Inside each of a drone's four motors, two 12 × 24 × 6 mm ball bearings run on a 12 mm shaft. Their outer rings sit against both ends of a land in the motor's base that is 10 mm long and has a 21 mm bore. An M5 screw in the shaft's end clamps the two inner rings together, and this part goes between them so that the clamping force doesn't load the balls. The inner rings are 15.8 mm across at their faces. The part turns with the shaft at up to about 4,000 rpm in a closed, dry space. At 1,000 drones a year we need 4,000.

Length is what matters here. If the part is shorter than the land between the outer rings, the screw pulls the inner rings toward each other and presses the balls sideways. So it is 10 mm long, the same as the land, with both ends square.

I turn it from 6061-T6 tube, bore it and part it off to length. The bore is 12.1 mm, which slides over the 12 mm shaft without a press. The outside is 15 mm: inside the inner rings' 15.8 mm, so it can't touch a seal or an outer ring, and 3 mm clear of the land all round.

That leaves a wall of 1.45 mm and an end face of π/4 × (15² − 12.1²) = 62 mm² to carry the clamping force. There are no grooves or flanges, so it can go in either way round.

The model, in build123d:

```python
"""Bearing spacer. As long as the land between the outer rings, so that the shaft's screw doesn't load the balls"""

import math
from build123d import *

BEARING_WIDE = 6
BEARING_ZS = (5, 21)
SPACER_BORE, SPACER_D, SPACER_LONG = 12.1, 15, BEARING_ZS[1] - BEARING_ZS[0] - BEARING_WIDE


def cone(d, at, way, length, draft=0):
    """A round boss from a point along a way; with draft it narrows as it goes."""
    plane, end = Plane(at, z_dir=way), d / 2 - length * math.tan(math.radians(draft))
    return Solid.make_cone(d / 2, end, length, plane) if draft else Solid.make_cylinder(d / 2, length, plane)


def peg(d, at, way, length, draft=0, mode=Mode.ADD):
    add(cone(d, at, way, length, draft), mode=mode)


def hole(d, at, way, length, draft=0):
    peg(d, at, way, length, draft, Mode.SUBTRACT)


UP = (0, 0, 1)

with BuildPart() as part:
    peg(SPACER_D, (0, 0, 0), UP, SPACER_LONG)
    hole(SPACER_BORE, (0, 0, 0), UP, SPACER_LONG)

result = part.part
```
